At the tail of a small drone, one part must hold the battery plug and the video antenna. Datum: craft centre, x right as seen from the front, y to the tail, z = 0 at the main plate's top. Two rails, 2 mm thick, run from x = ±10.7 to ±15.2, with M2 screws from above at x = ±12.8, y = 25.4, 35.4 and 50.8.

The XT30 plug, 10.2 × 5.2 × 10 mm, faces the tail with its mouth at y = 53 and its middle at z = -1.5. It arrives with wires soldered on, so it goes in from below; a separate clamp then closes the opening with two 2 mm thread-forming screws at (±8, 48). Its finger grips are 2.5 mm wide and 0.5 mm deep, centred 7.75 mm from the mouth. Hands push with 30 N; in a pull this part takes 15 N.

The antenna, 4.3 mm thick, stands upright at (0, 31.5), its thin lead going down. A 4 mm spacer occupies (15.4, 29.7) under the plate. 300 a year.

The plug decides the shape: a block 21 mm wide between the rails, with a pocket open underneath so that the soldered plug slips in. I print it in PETG on its rear face, so the pocket stands upright. The bridge, the socket and its boss then start in the air, the boss 14.3 mm above the bed, and need support.

The pocket has 0.2 mm of play a side. Behind it the wires' passage is narrower, and the shoulder takes the push. For the pull, a key lies in the plug's upper grip. Two of the roof's vents notch its front face, which leaves about 5 mm of it bearing: 15/(5 × 0.5) = 6 MPa.

Flanges 2.6 mm thick run under both rails, with open-sided nut pockets 0.8 mm deep at the six screws. One flange has a notch of 2.3 mm radius in its edge, round the spacer.

An arched bridge, 3 mm thick, carries the antenna's socket. Its bore is 4.7 mm, and a 2.4 mm hole in the floor passes the lead, but not a U.FL plug, which must be fitted afterwards. A rigid print can't grip the antenna by stretching, so a boss behind the socket takes a set screw. The roof has two rows of vents, the outer ones blind.

CAD program (build123d, mm):

```python
"""Tail mount. The plug's pocket is open underneath, so that the plug goes in with its wires soldered on."""

import math
from build123d import *

M2_CLEAR = 2.2
NUT_TRAP, NUT_SINK = 4.1, 0.8  # hexagon pockets in the printed mounts
FORMING_L = 6
FORMING_PILOT = 1.6
PLATE_T = 2.0
SPACER_D = 4.0
RAIL_X = 12.8
HANGERS = [(20.3, 13.5), (15.4, 29.7)]  # the screws of a motor plate
TAIL_SCREW_Y = [25.4, 35.4, 50.8]
TAIL_HALF, TAIL_FRONT, TAIL_BACK = 10.5, 22.4, 53.0
TAIL_TOP, TAIL_BOTTOM, TAIL_EDGE_R = 2.3, -6.0, 1.2
TAIL_WALL, FLANGE_T, FLANGE_OUT = 1.7, 2.6, 15.0
BLOCK_FRONT, BLOCK_FRONT_HALF, BLOCK_HORN_Y = 40.2, 5.7, 32.0
BRIDGE_Y, BRIDGE_T = 31.0, 3.0
BRIDGE_END, BRIDGE_CROWN, BRIDGE_DEPTH = 0.8, 4.4, 3.5
SOCKET_Y, SOCKET_D, SOCKET_BOTTOM, SOCKET_TOP, SOCKET_FLOOR = 31.5, 7.0, -0.7, 8.3, 1.2
COAX_HOLE = 2.4
VENT_X = (-6.8, -2.6, 2.6, 6.8)
VENT_ROWS = [(48.2, 2.2), (43.7, 1.5)]  # y, size
XT30_W = 10.2
XT30_H = 5.2
XT30_L = 10.0
XT30_Z = -1.5
XT30_GROOVE_AT, XT30_GROOVE_L, XT30_GROOVE = 7.75, 2.5, 0.5  # its finger grips, from the mouth
XT30_SHOULDER = 0.8  # takes the push of the battery's plug
POCKET_GAP = 0.2  # a side, round plug and antenna
CLAMP_T = 1.6
CLAMP_SCREWS = [(side * 8.0, TAIL_BACK - XT30_L / 2) for side in (1, -1)]
SET_SCREW_Z, SET_BOSS_D, SET_BOSS_END = 4.8, 4.2, 7.2  # behind the antenna, from its axis
SLEEVE_D = 4.3
TAIL_SCREWS = [(sx * RAIL_X, y) for sx in (1, -1) for y in TAIL_SCREW_Y]
ON_END = (Align.CENTER, Align.CENTER, Align.MIN)
FACING_BACK = (-90, 0, 0)
TAIL_FACE = Plane.XZ.offset(-TAIL_BACK)  # sketches on it are extruded toward the nose


def plug_key(side):
    """Lies in the plug's upper (1) or lower (-1) finger grip, and takes the pull of unplugging."""
    with BuildPart() as key:
        with Locations((0, TAIL_BACK - XT30_GROOVE_AT, XT30_Z + side * XT30_H / 2)):
            Box(XT30_W - 2 * XT30_SHOULDER, XT30_GROOVE_L - POCKET_GAP, 2 * XT30_GROOVE)
    return key.part


inner = TAIL_HALF - TAIL_WALL
arch = [(-TAIL_HALF, BRIDGE_END - BRIDGE_DEPTH), (0, BRIDGE_CROWN - BRIDGE_DEPTH), (TAIL_HALF, BRIDGE_END - BRIDGE_DEPTH),
        (TAIL_HALF, BRIDGE_END), (0, BRIDGE_CROWN), (-TAIL_HALF, BRIDGE_END)]
key = plug_key(1)
with BuildPart() as mount:
    with BuildSketch(TAIL_FACE) as section:
        with Locations((0, TAIL_BOTTOM)):
            Rectangle(2 * TAIL_HALF, TAIL_TOP - TAIL_BOTTOM, align=(Align.CENTER, Align.MIN))
        fillet(section.vertices().group_by(Axis.Y)[-1], TAIL_EDGE_R)
    extrude(amount=TAIL_BACK - BLOCK_HORN_Y)
    with BuildSketch():  # the block's hollow front
        with BuildLine():
            Polyline((-BLOCK_FRONT_HALF, BLOCK_FRONT), (BLOCK_FRONT_HALF, BLOCK_FRONT))
            for side in (1, -1):
                RadiusArc((side * BLOCK_FRONT_HALF, BLOCK_FRONT), (side * (TAIL_HALF - 1), BLOCK_HORN_Y), side * 16)
            Line((1 - TAIL_HALF, BLOCK_HORN_Y), (TAIL_HALF - 1, BLOCK_HORN_Y))
        make_face()
    extrude(amount=-TAIL_BOTTOM, both=True, mode=Mode.SUBTRACT)
    for side in (1, -1):  # side walls, with flanges under the rails
        with BuildSketch(TAIL_FACE):
            with Locations((side * (inner + TAIL_WALL / 2), (TAIL_BOTTOM - PLATE_T) / 2)):
                Rectangle(TAIL_WALL, -TAIL_BOTTOM - PLATE_T)
            with Locations((side * (inner + FLANGE_OUT) / 2, -PLATE_T - FLANGE_T / 2)):
                Rectangle(FLANGE_OUT - inner, FLANGE_T)
        extrude(amount=TAIL_BACK - TAIL_FRONT)
    with BuildSketch(Plane.XZ.offset(-BRIDGE_Y)):
        Polygon(*arch, align=None)
    extrude(amount=BRIDGE_T / 2, both=True)
    with Locations((0, SOCKET_Y, SOCKET_BOTTOM)):
        Cylinder(SOCKET_D / 2, SOCKET_TOP - SOCKET_BOTTOM, align=ON_END)
    with Locations(Location((0, SOCKET_Y, SET_SCREW_Z), FACING_BACK)):  # for the antenna's set screw
        Cylinder(SET_BOSS_D / 2, SET_BOSS_END, align=ON_END)
        Cylinder(FORMING_PILOT / 2, SET_BOSS_END, align=ON_END, mode=Mode.SUBTRACT)
    with Locations((0, SOCKET_Y, SOCKET_TOP)):
        CounterBoreHole(COAX_HOLE / 2, SLEEVE_D / 2 + POCKET_GAP, SOCKET_TOP - SOCKET_BOTTOM - SOCKET_FLOOR)
    for over, length in ((POCKET_GAP, XT30_L), (-XT30_SHOULDER, TAIL_BACK - BLOCK_FRONT)):  # the plug's pocket, and the way of its wires
        with BuildSketch(TAIL_FACE):
            with Locations((0, TAIL_BOTTOM)):
                Rectangle(XT30_W + 2 * over, XT30_Z + XT30_H / 2 + over - TAIL_BOTTOM, align=(Align.CENTER, Align.MIN))
        extrude(amount=length, mode=Mode.SUBTRACT)
    add(key)
    with BuildSketch():
        for y, size in VENT_ROWS:
            with Locations([(x, y) for x in VENT_X]):
                RectangleRounded(size, size, 0.4)
    extrude(amount=TAIL_TOP, mode=Mode.SUBTRACT)
    with Locations([(x, y, TAIL_BOTTOM) for x, y in CLAMP_SCREWS]):
        Cylinder(FORMING_PILOT / 2, FORMING_L - CLAMP_T + 0.7, align=ON_END, mode=Mode.SUBTRACT)
    with BuildSketch(Plane.XY.offset(-PLATE_T - FLANGE_T)):  # nut pockets, open toward the flange's edge
        with Locations(TAIL_SCREWS):
            RegularPolygon(NUT_TRAP / 2, 6, major_radius=False, rotation=30)
        with Locations([(math.copysign(FLANGE_OUT, x), y) for x, y in TAIL_SCREWS]):
            Rectangle(1, NUT_TRAP / math.sqrt(3) + 0.5)
    extrude(amount=NUT_SINK, mode=Mode.SUBTRACT)
    with Locations(TAIL_SCREWS):
        Hole(M2_CLEAR / 2)
    with Locations(HANGERS[1]):
        Hole(SPACER_D / 2 + 0.3)  # room for a motor spacer

result = mount.part
```
